Design the upper part of a walking toy's left foot. A crank pin carries it round a 7 mm radius, and a rod across the toy's frame makes it rock.

Datum is the pin's axis, with the sole level. The pin is 2.5 mm in diameter and crosses the whole foot. There are 19.8 mm between its inner washer and its outer stop, of which the sole's rim takes 0.45 on each side. The rod, 1.6 in diameter, enters from the toy's middle only and, when centred, ends 8.6 outside the foot's centre line. It lies loose endwise in the frame, and only the two feet keep it in. It must be guided parallel to the sole, 9.8 above the pin, from 17.7 to 32.8 behind it.

A tray-shaped sole will be made to your outline; its upper face is 2.05 below the pin. Stay within 18 in front of the pin, 50 behind and 14 above.

If the toy is blocked, the pin pushes with 5.2 N. Dry tables; 50,000 a year.

The foot is a box open below, folded from one pierced blank of 0.25 mm tinplate. It is 57.6 mm long and 18.6 mm wide, which leaves it 0.3 mm of play along the pin. The top is 12 mm above the pin.

Both side walls have a 2.7 mm hole for the pin. In the worst case one wall takes all 5.2 N: 5.2 / (2.5 × 0.25) = 8 MPa, so plain pierced holes will do.

Only the inner wall has the rod's slot. It is 1.75 mm wide, and its end centres lie 17.4 and 33.4 mm behind the pin, at least 0.3 mm beyond the rod's travel. About 0.9 mm of flat wall remains between the slot and the top's bend. The outer wall is closed there and stands 0.45 mm beyond the rod's end, so it keeps the rod from sliding out.

Four tabs of 3 mm, 7 mm in from toe and heel, pass through the sole and fold under it.

CAD program (FreeCAD, mm):

```python
"""Left foot."""

import FreeCAD as App
import Part
from FreeCAD import Vector

TIN = 0.25
TIN_BEND = 0.2
TAB_W = 3
PLAY = 0.15  # of the guide rod in its slot
PIN_HOLE = 2.7
GUIDE_D = 1.6
FOOT_W = 18.6
TOE = -14
HEEL = 43.6
FOOT_TOP = 12
TOE_R, HEEL_R = 3.5, 2.5
SOLE_Z = -2.3
SOLE_TOP = SOLE_Z + TIN
SOLE_EDGE = TIN + TIN_BEND  # by which the sole stands out round the cover
FOOT_TAB_Y, FOOT_FOLD = (TOE + 7, HEEL - 7), 2.6
TRACK_Z, TRACK_FROM, TRACK_TO = 9.8, 17.4, 33.4  # the guide rod's slot

X, Y = Vector(1, 0, 0), Vector(0, 1, 0)


def profile(corners):
    """Face with square corners, each given as a point and its rounding radius."""
    bends = []
    for i, (p, r) in enumerate(corners):
        u = (corners[i - 1][0] - p).normalize()
        v = (corners[(i + 1) % len(corners)][0] - p).normalize()
        middle = p + (u + v) * (r * (1 - 0.5 ** 0.5))
        bends.append((p + u * r, middle, p + v * r))
    edges = []
    for i, (start, middle, end) in enumerate(bends):
        edges.append(Part.makeLine(bends[i - 1][2], start))
        if corners[i][1] > 0:
            edges.append(Part.Arc(start, middle, end).toShape())
    return Part.Face(Part.Wire(edges))


def strip(path, normal, t, radii):
    """Section of a bent strip about its middle line; radii are the inside radii of its square bends."""
    steps = [(b - a).normalize() for a, b in zip(path, path[1:])]
    offsets = [normal.cross(step) * (t / 2) for step in steps]
    left = [(path[0] + offsets[0], 0)]
    right = [(path[0] - offsets[0], 0)]
    for i, radius in enumerate(radii):
        offset = offsets[i] + offsets[i + 1]
        turns_left = steps[i + 1].dot(offsets[i]) > 0
        left.append((path[i + 1] + offset, radius if turns_left else radius + t))
        right.append((path[i + 1] - offset, radius + t if turns_left else radius))
    left.append((path[-1] + offsets[-1], 0))
    right.append((path[-1] - offsets[-1], 0))
    return profile(left + right[::-1])


def tab(path, width, t=TIN, radius=TIN / 2):
    """A tab, folded along its path."""
    section = strip(path, Y, t, [radius])
    return section.translated(Y * (-width / 2)).extrude(Y * width)


def foot_tab_path(side, y):
    x, z = side * (FOOT_W - TIN) / 2, SOLE_Z - TIN / 2
    return [Vector(x, y, SOLE_TOP), Vector(x, y, z), Vector(x - side * FOOT_FOLD, y, z)]


def foot_wall(side, slotted):
    """A side wall up to its bend, with the crank pin's bearing; the inner one has the slot for the guide rod."""
    x = side * FOOT_W / 2
    inward = X * (-side * TIN)
    wall = profile([
        (Vector(x, TOE, SOLE_TOP), 0),
        (Vector(x, HEEL, SOLE_TOP), 0),
        (Vector(x, HEEL, FOOT_TOP), HEEL_R),
        (Vector(x, TOE, FOOT_TOP), TOE_R),
    ]).extrude(inward)
    wall = wall.cut(Part.makeBox(FOOT_W + 2, HEEL - TOE + 2, 1, Vector(-FOOT_W / 2 - 1, TOE - 1, FOOT_TOP - SOLE_EDGE)))
    wall = wall.cut(Part.makeCylinder(PIN_HOLE / 2, 4 * TIN, Vector(x - 2 * TIN, 0, 0), X))
    if slotted:
        r = (GUIDE_D + PLAY) / 2
        a, b = Vector(x, TRACK_FROM, TRACK_Z - r), Vector(x, TRACK_TO, TRACK_Z - r)
        c, d = Vector(x, TRACK_TO, TRACK_Z + r), Vector(x, TRACK_FROM, TRACK_Z + r)
        slot = Part.Wire([
            Part.makeLine(a, b),
            Part.Arc(b, Vector(x, TRACK_TO + r, TRACK_Z), c).toShape(),
            Part.makeLine(c, d),
            Part.Arc(d, Vector(x, TRACK_FROM - r, TRACK_Z), a).toShape(),
        ])
        wall = wall.cut(Part.Face(slot).extrude(inward))
    return wall


inner = -1

top, flat = FOOT_TOP - TIN / 2, FOOT_W / 2 - SOLE_EDGE
lengthwise = [
    Vector(-flat, TOE + TIN / 2, SOLE_TOP),
    Vector(-flat, TOE + TIN / 2, top),
    Vector(-flat, HEEL - TIN / 2, top),
    Vector(-flat, HEEL - TIN / 2, SOLE_TOP),
]
cover = strip(lengthwise, X, TIN, [TOE_R - TIN, HEEL_R - TIN]).extrude(X * (2 * flat))

x, fold_z = (FOOT_W - TIN) / 2, FOOT_TOP - SOLE_EDGE
crosswise = [
    Vector(-x, TOE + TOE_R, fold_z - TIN),
    Vector(-x, TOE + TOE_R, top),
    Vector(x, TOE + TOE_R, top),
    Vector(x, TOE + TOE_R, fold_z - TIN),
]
parts = [strip(crosswise, Y, TIN, [TIN_BEND, TIN_BEND]).extrude(Y * (HEEL - HEEL_R - TOE - TOE_R))]
for side in (-1, 1):
    parts.append(foot_wall(side, side == inner))
    for y in FOOT_TAB_Y:
        parts.append(tab(foot_tab_path(side, y), TAB_W))

result = cover.multiFuse(parts).removeSplitter()
Part.show(result)
```
